Between a quadcopter's 19 mm wide camera and the two side plates that carry it, 23 mm apart, the gaps must be filled and the camera must keep its angle; 20 and 23 mm cameras should fit as well. One M2 screw a side is the tilt axis, 11 mm above the floor and 14 mm below the roof. The camera turns by hand from 0 to 40° and should meet a soft stop at each end, and the screws must not drop out while no camera is fitted; 4,000 pieces are needed a year.

Friction and a soft stop both point to rubber. I cut the piece from 1 mm EPDM sheet with a steel-rule die. Two a side fill the 2 mm gaps beside a 19 mm camera; three in all fit a 20 mm one, and a 23 mm camera needs none.

The piece is a rectangle, 20 × 17.3 mm with 2 mm corners, and lies level at 20° of tilt. Its height follows from the stops: turned 20° either way, a lower corner reaches exactly 11 mm below the screw and meets the floor. The upper corners rise by the same 11 mm and stay 3 mm below the roof.

The 1.7 mm hole grips the 2 mm screw, so neither falls out while the camera is away. The holding torque still has to be tested with a camera clamped.

The model, in build123d:

```python
"""Camera shim."""

import math
from build123d import *

PIVOT_H = 11
TILT_MAX = 40
SHIM_T = 1
SHIM_L, SHIM_R, SHIM_HOLE = 20, 2, 1.7  # the hole grips the M2 screw, so that neither drops out
SHIM_SWING = math.radians(TILT_MAX / 2)
SHIM_H = 2 * (SHIM_R + (PIVOT_H - SHIM_R - (SHIM_L / 2 - SHIM_R) * math.sin(SHIM_SWING)) / math.cos(SHIM_SWING))

# Fills the bay beside the camera and turns with it; its friction keeps the tilt
with BuildPart() as shim:
    with BuildSketch():
        RectangleRounded(SHIM_L, SHIM_H, SHIM_R)
    extrude(amount=SHIM_T)
    Hole(SHIM_HOLE / 2)

result = shim.part
```
